When a gripper comes down on a bottle, something must guide the cap to the middle and stop the bottle at the right height. That is this part's job.
- Datum: its seat on the gripper frame, flat, with an M4 stud standing 8 mm out on the axis. Two finger slots, 6.3 mm wide with 2.4 mm corners, cut this face from 3.25 mm either side of the axis outward.
- Bottle: cap 22 mm across and 22 high, under it a 31 mm body whose shoulder edge is rounded by 1.5. The shoulder must stop at 86 mm. Caps arrive up to 2.5 mm off centre.
- Two fingers flank the part. Up to 27 mm from the seat their backs come within 6 mm of the axis; beyond 44 mm their soft sleeves shut to 15 mm from it.
- A knock of 50 N sideways at the open end.
- No sharp marks on caps. 15,000 a year.

The fingers leave a narrow space near the seat and a wider one further on, so the shape is a stem with a cup. The stem is 10 mm across for the first 30 mm, 1 mm clear of the finger backs. Then it widens to 29 mm, which the shut sleeves miss by 0.5.

Inside, a 23 mm bore guides the 22 mm cap. Over the last 7 mm it flares to 27.6, so a cap 2.8 mm off still enters. The bore is 25 mm deep, 3 more than the cap's height, so the bottle stops with its shoulder on the rim and not on the cap. Only the rim's inner 0.2 mm meets the flat of the shoulder before the rounding begins, so the stop is a narrow one.

A sideways 50 N at 86 mm tries to tip the stem. Toward the fingers the slots leave it support only to 4.2 mm from the axis, so it takes 50 x 86 / 4.2, about 1,020 N, in the M4 stud to keep it from tipping. That means tightening the bell with at least 0.8 N m, and fingertips on a smooth cup between the fingers can't be trusted to give it. So the bore's floor has a 6 mm hexagon socket, 5 mm deep, for the long arm of a key from the open end. The bell is tightened with 1.5 N m, which gives about 1,900 N, and still 1,250 N if the friction is half as high again. The socket is drilled 6.1 mm first, 3 mm deeper than the hexagon to leave room for chips, then broached on the lathe with a long-shanked broach, since it ends 33 mm inside the rim. Everything else is round, so it is turned from 6061 bar from both ends, tumbled smooth and anodised.

The part in OpenSCAD (millimetres):

```openscad
// Centring bell.

$fn = 96;

bell_r = 14.5;
bell_length = 56;
bell_stem_r = 5;
bell_stem = 30;

// takes the 22 mm cap of a DIN 168 GL 18 bottle from 2.8 aside
bell_bore_r = 11.5;
bell_mouth_r = 13.8;
bell_flare = 7;
bell_depth = 25;
bell_stud = 8;

// the hexagon socket that tightens the bell; both depths count from the open end
bell_key = 6;
bell_key_depth = 33;
bell_key_drilled = 36;

thread_pitch = [[2, 0.4], [3, 0.5], [4, 0.7], [5, 0.8], [6, 1], [8, 1.25]];
eps = 0.01;

function drilled_depth(m, depth) = depth + 3 * lookup(m, thread_pitch);

// A tapped or reamed hole below z = 0, with its pilot and the drill's point.
module blind_hole(d, depth, pilot, drilled) {
    rotate_extrude()
        polygon([
            [0, eps],
            [0, -drilled - 0.18 * pilot],
            [pilot / 2, -drilled],
            [pilot / 2, -depth],
            [d / 2, -depth],
            [d / 2, eps]
        ]);
}

module tapped(m, depth) {
    blind_hole(m, depth, m - lookup(m, thread_pitch), drilled_depth(m, depth));
}

module key_socket(across_flats, depth) {
    linear_extrude(depth)
        circle(r = across_flats / 2 / cos(30), $fn = 6);
}

module bell_profile() {
    top = bell_stem + bell_length;
    drill_r = bell_key / 2 + 0.05;  // the socket's pilot hole clears the flats

    polygon([
        // outside, from the stem up
        [bell_stem_r, 0],
        [bell_stem_r, bell_stem],
        [bell_r - 3, bell_stem + 3],
        [bell_r, bell_stem + 8],
        [bell_r, top - 17],
        [bell_r - 0.5, top - 17],
        [bell_r - 0.5, top - 16],
        [bell_r, top - 16],
        [bell_r, top],
        // bore, from the mouth down
        [bell_mouth_r, top],
        [bell_bore_r, top - bell_flare],
        [bell_bore_r, top - bell_depth],
        [drill_r, top - bell_depth - 0.36 * (bell_bore_r - drill_r)],
        [drill_r, top - bell_key_drilled],
        [0, top - bell_key_drilled - 0.36 * drill_r],
        [0, 0]
    ]);
}

module bell() {
    difference() {
        rotate_extrude()
            bell_profile();
        rotate([180, 0, 0])
            tapped(4, bell_stud + 1.5);
        translate([0, 0, bell_stem + bell_length - bell_key_depth])
            key_socket(bell_key, bell_key_depth - bell_depth);
    }
}

bell();
```
